Please design the rim reinforcement of a sheet steel bucket that gets knocked by shovels and hoist hooks. The body is 1.5 mm sheet, 162 x 178 mm outside, with 8 mm outside corner radii; its rim is the datum for heights.

The long sides have a lapped seam at mid-length. Measured from there, the sheet is stepped inward between 7 and 15 mm toward one end, so it gives no backing there.

At the middle of each short wall, a flat lifting leg 17.5 mm wide slides up and down with its back 5 mm off the wall. A guide for that leg is fixed to your piece with two 3 mm rivets, 16.5 mm either side of the middle and 6 mm below the rim. The bucket lives outdoors and is hosed down. Quantity: 60 a year.

A rim of 1.5 mm sheet dents easily, so I put a ring of 12 x 4 mm S235 flat bar round it. Four millimetres leaves 1 mm to the sliding leg.

The bar is bent at four corners with an 8 mm inside radius, to sit on the shell's corners. It stays open, with a 0.6 mm butt at the middle of one long side, so it can be sprung on without a weld. Rivets on both sides of the butt hold its ends.

Thirty 4 mm rivets fix it, seven on each short side and eight on each long one. They are countersunk outside, because a domed head 2.4 mm high would foul the leg. One rivet on each long side moves to 19 mm from the middle, clear of the step in the sheet. Four plain 3.2 mm holes take the guides.

Bare S235 would rust outdoors, above all where water creeps in behind the ring. So the ring comes primed, and the bucket is painted whole after the last rivet is closed.

The model, in CadQuery:

```python
"""Top band. An open ring of flat bar, which springs onto the shell; its ends butt between two rivets.

The rim is at z = 210, and the band reaches down from it.
"""

import cadquery as cq

HALF_W, HALF_L, RIM = 81, 89, 210
CORNER = 8
TOP_T, BAND_H, BUTT = 4, 12, 0.6
RIVET, SMALL_RIVET, RIVET_PLAY = 4, 3, 0.2
HEAD_D = 1.75
TOP_END_X = [23 * i for i in range(-3, 4)]
TOP_SIDE_Y = [-19 if i == 3 else 21.5 * (i - 3.5) for i in range(8)]  # one steps aside for the joggle
GUIDE_RIVET_X = 16.5
HOLE, SMALL_HOLE = (d + RIVET_PLAY for d in (RIVET, SMALL_RIVET))
TOP_Z = RIM - BAND_H / 2


def block(out):
    """A block with rounded corners, as high as the band and this far outside the shell."""
    return (
        cq.Workplane("XY", origin=(0, 0, RIM - BAND_H))
        .rect(2 * (HALF_W + out), 2 * (HALF_L + out))
        .extrude(BAND_H)
        .edges("|Z")
        .fillet(CORNER + out)
    )


butt = cq.Workplane("XY", origin=(-HALF_W - TOP_T / 2, 0, TOP_Z)).box(2 * TOP_T, BUTT, 2 * BAND_H)
band = block(TOP_T).cut(block(0)).cut(butt)

for s in (-1, 1):
    end = cq.Workplane(cq.Plane((0, s * (HALF_L + TOP_T), TOP_Z), (1, 0, 0), (0, s, 0)))
    side = cq.Workplane(cq.Plane((s * (HALF_W + TOP_T), 0, TOP_Z), (0, 1, 0), (s, 0, 0)))
    band = (
        band.copyWorkplane(end)
        .pushPoints([(x, 0) for x in TOP_END_X])
        .cskHole(HOLE, HEAD_D * RIVET, 90, 2 * TOP_T)
        .copyWorkplane(end)
        .pushPoints([(-GUIDE_RIVET_X, 0), (GUIDE_RIVET_X, 0)])
        .hole(SMALL_HOLE, 2 * TOP_T)
        .copyWorkplane(side)
        .pushPoints([(y, 0) for y in TOP_SIDE_Y])
        .cskHole(HOLE, HEAD_D * RIVET, 90, 2 * TOP_T)
    )

result = band
```
